- The backbone of a travelling head: it carries a needle lift between a column and a roller bracket.
- Datum: the lift screw's axis; x right, y front, in mm.
- Eight needles pass at y 35.25, 25.4 apart about x 0. The lift screw's 8 mm end passes at the datum.
- On top: guide posts at x ±112 (spigot 10 × 4, M5 from below) and pillars at x ±32 (spigot 8 × 2.5, M4 from below).
- Column at (195.5, 9): four M5 at (±16, ±11), 4 mm dowels at x ±18, an 18 mm cable way.
- Bracket: M4 at (-134, -12) and (-134, 10); its roller runs at x -157, inside a rail whose flanges hold it both up and down.
- M3 threads: (±102, 35.25), (133.5, ±10), (147 and 181, -15 and 43). Earth, M4: (203, 33).
- Room: x -144 to 219, y -31 to 62.
- Loads: 230 N up at the pillars when the lift stalls; 200 N down at the left end.
- 200 a year.

The stalled lift bends the beam most. Between column and bracket, 352 mm apart, 230 N gives 20 N m. Standard bar of 69.85 × 9.525 mm loses 12 mm to a needle hole, and the stress there is 20,000 / (57.85 × 9.525² / 6) = 23 MPa. 6061-T6 has ample reserve. The hand at the left end goes almost straight into the bracket.

Stock width means that the bar is only sawn to 361 mm; its long edges stay as delivered. The mill then cuts the seats for posts and pillars and the dowel holes in one set-up, because the posts must stand parallel and in line with the lift screw.

Post seats are 4.5 mm deep for a 4 mm spigot, so each post bears on its collar and not on the seat's floor. Pillar seats are 3 mm deep for the same reason. The column's four screws pass through clear holes, and the bracket, sensor and other small parts get threads cut through the bar.

CAD program (FreeCAD, mm):

```python
"""Beam. The brief's datum, the lift screw's axis, lies at x 0, y 68 here; z runs up from the underside."""

import FreeCAD as App
import Part
from FreeCAD import Vector

lead_in = 0.5
clear = {3: 3.4, 4: 4.5, 5: 5.5}
tank_y = 90.5
tank_wall = 4.5
tank_room = 16.5
rinse = tank_wall + tank_room / 2  # middle of the first compartment of the rinse reservoir under the head, from its rear face; the needles are drawn over it
channels = 8
needle_pitch = 25.4
needle_xs = [(k - (channels - 1) / 2) * needle_pitch for k in range(channels)]
dowel_d = 4
slip = 0.02
sensor_holes = 20
column_x, column_y = 195.5, 77
column_bolts = [(x, y) for x in (-16, 16) for y in (-11, 11)]
column_dowels = [(-18, 0), (18, 0)]
cable_hole = 18
steady_y = 67
steady_screws = [(-134, steady_y - 11), (-134, steady_y + 11)]
needle_y = tank_y + rinse
beam_x0, beam_x1, beam_y0, beam_w, beam_t = -143, 218, 47, 69.85, 9.525
hub_hole = 12
post_x = 112
post_y = 68
post_d = 10
post_spigot = 4
beam_seat = post_spigot + 0.5  # the post bears on its collar alone
pillar_x = 32
pillar_seat = (8, 3)
lift_sensor_x = 133.5
stripper_screw_x = 102
head_board_at = (164, 74)
head_board_holes = [(x, y) for y in (-21, 37) for x in (-17, 17)]
head_earth = (203, 101)


def about(centre, offsets):
    return [(centre[0] + x, centre[1] + y) for x, y in offsets]


def pair(x, y=0):
    return [(-x, y), (x, y)]


def seat(points, d, depth=beam_t + 1):
    """Bores with their lead-ins, down from the top of the beam."""
    tools = []
    for x, y in points:
        tools.append(Part.makeCylinder(d / 2, depth - lead_in, Vector(x, y, beam_t - depth)))
        tools.append(Part.makeCone(d / 2, d / 2 + lead_in, lead_in, Vector(x, y, beam_t - lead_in)))
    return tools


def hole(points, r):
    """Plain holes through the beam."""
    return [Part.makeCylinder(r, beam_t + 2, Vector(x, y, -1)) for x, y in points]


lift_sensor_screws = [(lift_sensor_x, post_y + side * sensor_holes / 2) for side in (-1, 1)]
stripper_screws = [(-stripper_screw_x, needle_y), (stripper_screw_x, needle_y)]
beam_m3 = [*lift_sensor_screws, *stripper_screws, *about(head_board_at, head_board_holes)]
beam_m4 = [*steady_screws, head_earth]
posts, pillars = pair(post_x, post_y), pair(pillar_x, post_y)
column = (column_x, column_y)

beam = Part.makeBox(beam_x1 - beam_x0, beam_w, beam_t, Vector(beam_x0, beam_y0, 0))
beam = beam.cut(seat(posts, post_d, beam_seat))
beam = beam.cut(hole(posts, clear[5] / 2))
beam = beam.cut(seat(pillars, *pillar_seat))
beam = beam.cut(hole(pillars, clear[4] / 2))
beam = beam.cut(seat([*[(x, needle_y) for x in needle_xs], (0, post_y)], hub_hole))
beam = beam.cut(seat([column], cable_hole))
beam = beam.cut(hole(about(column, column_bolts), clear[5] / 2))
beam = beam.cut(hole(about(column, column_dowels), (dowel_d + slip) / 2))
beam = beam.cut(hole(beam_m3, 1.5))
beam = beam.cut(hole(beam_m4, 2))

result = beam.removeSplitter()
Part.show(result)
```
